A paint tank's lid is 2 mm stainless sheet, too thin for the two units that are screwed on top of it. Give them a firm seat with threads. Measure along the lid from its centre.

At -80 mm, a stirrer drive: neck 40 mm, flange 100 mm, four M5 screws on an 84 mm circle. The lid's hole is 41 mm. The screws are 25 mm long, of which the drive takes up 21 mm. At +110 mm, a filler: neck 116 mm, flange 156 mm, six M5 screws on a 140 mm circle, through a 3 mm flange with a gasket under it. The lid's hole is 120 mm.

The stirrer turns with up to 10 N m, and the paint pushes its paddle sideways with 100 N, 360 mm below the lid. Keep within 400 × 300 mm. Paint must not creep into the threads from below. 100 a year.

The lid needs thread depth and stiffness, and both come from one 6 mm plate of 304, laser-cut, tapped and welded on top. The holes are tapped right through. The lid closes them from below, and welds seal the pad's outer edge and its two large holes, so paint can't reach them through the joint with the lid. Round the filler's neck the gap is 2 mm, but its gasket keeps paint from the screws. One way stays open: the stirrer's neck has a gap of 0.5 mm all round in the lid and no gasket, and splashes can creep up it and under the flange to the screws. Set that flange in a ring of sealant, inside the screw circle.

Each unit gets a disc slightly larger than its flange, 106 and 162 mm. Two separate discs would leave 56 mm of bare 2 mm sheet between them, just where the stirrer rocks the lid. A 70 mm wide bridge joins them.

The sideways push makes 100 × 0.36 = 36 N m, which pulls each of two screws with about 300 N. The stirrer's screws reach 4 mm into the pad, and that is ample for this load.

The stirrer's hole is 50 mm, 9 mm wider than the lid's, to make room for its weld. A 40.4 mm hole would centre the neck, but its weld would have only 0.5 mm between the lid's edge and the neck, and a normal bead would keep the neck out. In the wider hole the weld lies on top of the lid, in the corner against the pad. A 3 mm bead there stays 2 mm clear of the neck and 3 mm below the flange, and needs no grinding. The screws now place the drive, so line the pad up with the lid's 41 mm hole before welding. Some paint will dry in the ring round the neck; clean it out whenever the drive comes off. The filler's hole is 120 mm, level with the lid's.

The model, in FreeCAD:

```python
"""Lid pad. Seal-welded on the lid, which closes its threads from below."""

import math
import FreeCAD as App
import Part
from FreeCAD import Vector


def about(centre, spots):
    return [(centre[0] + u, centre[1] + v) for u, v in spots]


def ring(circle, count, start=0):
    turns = [math.radians(start + 360 * k / count) for k in range(count)]
    return [(circle / 2 * math.cos(a), circle / 2 * math.sin(a)) for a in turns]


PAD_T = 6
LID_X = 80
FILLER_AT, FILLER_D, FILLER_SCREWS = (110, 0), 120, ring(140, 6)  # from the lid's middle
STIRRER_AT, STIRRER_SCREWS = (-LID_X, 0), ring(84, 4, 45)
STEADY_FLANGE = (100, 16)
STEADY_NECK = (40, 44)


def holes(d, spots):
    return [Part.makeCylinder(d / 2, PAD_T + 2, Vector(x, y, -1)) for x, y in spots]


# Two round ends joined by a straight web
stirrer_r = (STEADY_FLANGE[0] + 6) / 2
filler_r = (FILLER_D + 42) / 2
half = 35
x1 = STIRRER_AT[0] + math.sqrt(stirrer_r**2 - half**2)
x2 = FILLER_AT[0] - math.sqrt(filler_r**2 - half**2)
a, b = Vector(x1, -half, 0), Vector(x2, -half, 0)
c, d = Vector(x2, half, 0), Vector(x1, half, 0)
outline = Part.Wire([
    Part.LineSegment(a, b).toShape(),
    Part.Arc(b, Vector(FILLER_AT[0] + filler_r, 0, 0), c).toShape(),
    Part.LineSegment(c, d).toShape(),
    Part.Arc(d, Vector(STIRRER_AT[0] - stirrer_r, 0, 0), a).toShape(),
])
pad = Part.Face(outline).extrude(Vector(0, 0, PAD_T))

pad = pad.cut(
    holes(STEADY_NECK[0] + 10, [STIRRER_AT])  # room for the seal weld round the neck
    + holes(FILLER_D, [FILLER_AT])
    + holes(5, about(STIRRER_AT, STIRRER_SCREWS) + about(FILLER_AT, FILLER_SCREWS))
)

result = pad
Part.show(result)
```
